This piece joins one leg's servo to the robot's crossbar. Sizes run from the servo's upper front edge to the rear and down along its shaft, and sideways from the robot's centre plane.

The servo is 19.5 × 8.5 × 20 mm, its shaft 38.5 out. It goes in from outside. Its ears are 1.2 thick, their upper faces 15 down, with holes 24.4 apart. Its lead, three cores of 1.2 mm, leaves the front end 6.8 down, 38.9 to 41.5 out, and needs a free way.

Against the servo's back, the crossbar's underside rises 19 degrees to the rear. M3 and M2 threads face down from it, 18.2 and 10.5 out. Along the bar's own directions they lie 7.3 ahead of the datum, and the face 5.4 below it. The bar ends 22.3 out, and its rear edge is 3.2 behind the threads. Below the face, the body's rear wall stands 3.4 ahead of the threads, and a rib under the bar reaches 7.3 out; the piece must clear both.

The wire leg's anchor bolts up against a face 12.8 down, with M2.5 screws 22.4 back, 24.9 and 30.5 out, and a 2.6 mm locating hole 11.5 back, 28.5 out. Its flange reaches 34 out. It passes on landings of 20 N, acting 22.5 behind the bar. Ten a year, plus ten mirrored.

Twenty newtons at 22.5 mm, held by screws 3.2 mm from the bar's edge, pull with about 140 N. So a tongue 4 mm thick and 8.6 long reaches under the bar and uses both threads. The second screw also keeps the leg from turning about the first.

The rest is a solid PC-ABS block, 33.1 mm long, with a recess for the servo that leaves 0.4 mm at each end. Two lugs stand over the ears. Each has a nut pocket from above that leaves 3 mm of plastic, so an M2 × 6 screw from below passes ear, lug and nut: 1.2 + 3 + 1.6 = 5.8 mm.

For the anchor there are two bores from the top with seats for the screws' heads, and a 2.4 mm peg, 1.5 long, that enters its locating hole. The rear lug is cut back so that the anchor's flange fits beside it. Printing suits ten of each hand and the 19 degree tilt.

The model, in OpenSCAD:

```openscad
// Right holder.

$fn = 96;

LEG_AT = [39.3, 0, 2];
LEG_TILT = 19;
M2_CLEAR = 2.2;
M25_CLEAR = 2.7;
M3_CLEAR = 3.4;
M2_POCKET = 4.1;
BODY_L = 28.6;
BAR_SEAT = -3.4;
INSERT_X = 32;
INSERT_Y = 18.2;
FIT = 0.2;
LEAD_IN = 0.3;
SERVO_L = 19.5;
SHAFT_Y = 38.5;
EAR_W = -15;
EAR_PITCH = 24.4;
HOLDER_U = [-6.8, 26.3];
HOLDER_Y = [22.5, 37.7];
HOLDER_W = [-12.8, -2.7];
LUG_Y = [32.5, 42.5];
LUG_TOP = -8;
SEAT_GAP = 0.4;
SEAT_Y = 33.3;
SCALLOP_D = 5.2;
LUG_NUT_DEPTH = 4;
// a second screw keeps the leg from prying and turning
TONGUE_L = 8.6;
TONGUE_Y = 7.5;
TONGUE_T = 4;
TONGUE_SCREW_Y = 10.5;
// the screws' heads stand 0.5 proud
FIXED_U = 22.4;
FIXED_YS = [24.9, 30.5];
FIXED_SEAT = -4.7;
FIXED_BORE = 5.2;
// locates the anchor
PILOT_AT = [11.5, 28.5];
PILOT_D = 2.4;
PILOT_L = 1.5;
FLANGE_OUT = 34;
eps = 0.01;

// A box between three pairs of faces.
module block(xs, ys, zs) {
    translate([0, 0, zs[0]])
        linear_extrude(zs[1] - zs[0])
            polygon([[xs[0], ys[0]], [xs[1], ys[0]], [xs[1], ys[1]], [xs[0], ys[1]]]);
}

// An upright cylinder between two heights.
module peg(d, zs) {
    translate([0, 0, zs[0]])
        cylinder(d = d, h = zs[1] - zs[0]);
}

// Screw hole, scallop and nut pocket of one lug; the pocket opens into the servo's seat.
module ear_cut(end) {
    translate([SERVO_L / 2 + end * EAR_PITCH / 2, SHAFT_Y, 0]) {
        peg(SCALLOP_D, [LUG_TOP, 0]);
        peg(M2_CLEAR, [EAR_W - eps, 0]);
        translate([0, 0, LUG_TOP - LUG_NUT_DEPTH])
            linear_extrude(LUG_NUT_DEPTH + eps) {
                rotate(30)
                    circle(r = M2_POCKET / 2 / cos(30), $fn = 6);
                translate([-end * M2_POCKET / 2, 0])
                    square([2 * eps, M2_POCKET * tan(30)], center = true);
            }
    }
}

module fixed_cut() {
    for (y = FIXED_YS)
        translate([FIXED_U, y, 0]) {
            peg(FIXED_BORE, [FIXED_SEAT, 0]);
            peg(M25_CLEAR, [HOLDER_W[0] - eps, 0]);
        }
    block([FIXED_U - 1.4, FIXED_U + 1.4], FIXED_YS, [FIXED_SEAT, 0]);
}

module body() {
    difference() {
        union() {
            block(HOLDER_U, HOLDER_Y, HOLDER_W);
            block([HOLDER_U[0], -SEAT_GAP], LUG_Y, [EAR_W, LUG_TOP]);
            // room for the anchor's flange
            block([SERVO_L + SEAT_GAP, HOLDER_U[1]], [FLANGE_OUT + FIT, LUG_Y[1]], [EAR_W, LUG_TOP]);
        }
        block([-SEAT_GAP, SERVO_L + SEAT_GAP], [SEAT_Y, LUG_Y[1] + eps], [EAR_W - eps, 0]);
        for (end = [-1, 1])
            ear_cut(end);
        fixed_cut();
    }
}

module pilot() {
    translate([PILOT_AT[0], PILOT_AT[1], HOLDER_W[0] - PILOT_L])
        rotate_extrude()
            polygon([
                [0, 0],
                [PILOT_D / 2 - LEAD_IN, 0],
                [PILOT_D / 2, LEAD_IN],
                [PILOT_D / 2, PILOT_L + eps],
                [0, PILOT_L + eps]
            ]);
}

// The tongue in the leg's frame, chamfered around its free end.
module tongue() {
    x0 = BODY_L + FIT;
    x1 = x0 + TONGUE_L;
    z0 = BAR_SEAT - TONGUE_T;
    difference() {
        hull() {
            block([x0, x1], [TONGUE_Y + LEAD_IN, HOLDER_Y[0]], [z0, BAR_SEAT]);
            block([x0 + LEAD_IN, x1 - LEAD_IN], [TONGUE_Y, HOLDER_Y[0]],
                  [z0 + LEAD_IN, BAR_SEAT - LEAD_IN]);
        }
        for (screw = [[INSERT_Y, M3_CLEAR], [TONGUE_SCREW_Y, M2_CLEAR]])
            translate([INSERT_X, screw[0], 0])
                peg(screw[1], [z0 - eps, BAR_SEAT + eps]);
    }
}

union() {
    body();
    pilot();
    rotate([0, -LEG_TILT, 0])
        translate(-LEG_AT)
            tongue();
}
```
